Design the hub that carries two folding blades on a drone's motor. Heights are from the motor's top face.

The motor offers two M4 threads 28 mm apart and a centring pilot, 16 mm across and 2.5 high. The blades pivot 38 mm from the axis on either side. Their round roots are 26 mm across and 9 mm thick, with a 1.6 mm friction washer on each face. They must fold by at least 96° either way.

A flat plate closes the hub from above, and the M4 screws pass through both. Each blade's bolt hangs from that plate: an 8 mm shank with a 0.4 mm chamfer at its end reaches 14.6 mm below the plate's underside, then come 9.8 mm of M5 thread with a locknut 6.2 mm high, which sets the friction.

At 3,700 rpm each blade pulls outward with about 1,750 N; drive torque is 6 N m. Annual quantity 1,200.

Each blade is held from both sides, by the plate above and by a jaw of the hub below, so each takes half the pull. The hub is milled from 6061 from two sides, tumbled and anodised.

Jaw and plate stand 12.2 mm apart: 9 for the root and twice 1.6 for the washers. The jaw is 4.5 mm thick, 10 mm above the motor, which leaves 3.8 mm under the locknut and 2.3 mm under the bolt's end. An 8 mm seat, 2.8 mm deep, takes the bolt's shank. The shank stops 0.4 mm above its floor, so the nut can draw the jaws together. With 2 mm of full contact, 875 N gives 55 MPa.

The middle is a 46 x 20 mm boss with rounded corners. It clears the roots by 2 mm and stops the blades at about 103°. A recess below fits the pilot. A 14 mm well from above saves weight between the screws.

CAD program (CadQuery, mm):

```python
"""Propeller hub. The motor's top face lies at z = 61."""

import cadquery as cq

CLEAR = {3: 3.4, 4: 4.5, 5: 5.5, 6: 6.6}       # clearance holes
MOTOR_TOP = 61
SHAFT_HEAD = (16, 2.5)
HUB_WIDE = 20
HUB_BOSS = 23
HUB_SCREWS = 14
BLADE_PIVOT = 38
JAW_Z = 71
JAW_T = 4.5
HUB_TOP = 87.7
HUB_WELL = (14, 20)
BOLT_D = 8
BOLT_SEAT = 2.8


jaws = (
    cq.Workplane("XY", origin=(0, 0, JAW_Z))
    .rect(2 * BLADE_PIVOT + HUB_WIDE, HUB_WIDE)
    .extrude(JAW_T)
    .edges("|Z")
    .fillet(6)
    .faces(">Z")
    .workplane()
    .pushPoints([(BLADE_PIVOT, 0), (-BLADE_PIVOT, 0)])
    .cboreHole(CLEAR[5], BOLT_D, BOLT_SEAT)       # seat of the bolt's shank; the nut bears on the jaw's underside
)

boss = (
    cq.Workplane("XY", origin=(0, 0, MOTOR_TOP))
    .rect(2 * HUB_BOSS, HUB_WIDE)
    .extrude(HUB_TOP - MOTOR_TOP)
    .edges("|Z")
    .fillet(3)
)

result = (
    jaws.union(boss)
    .faces(">Z")
    .workplane()
    .pushPoints([(HUB_SCREWS, 0), (-HUB_SCREWS, 0)])
    .hole(CLEAR[4])
    .faces("<Z")
    .workplane()
    .hole(SHAFT_HEAD[0], SHAFT_HEAD[1] + 0.5)
    .faces(">Z")
    .workplane()
    .hole(*HUB_WELL)       # saves weight
)
```
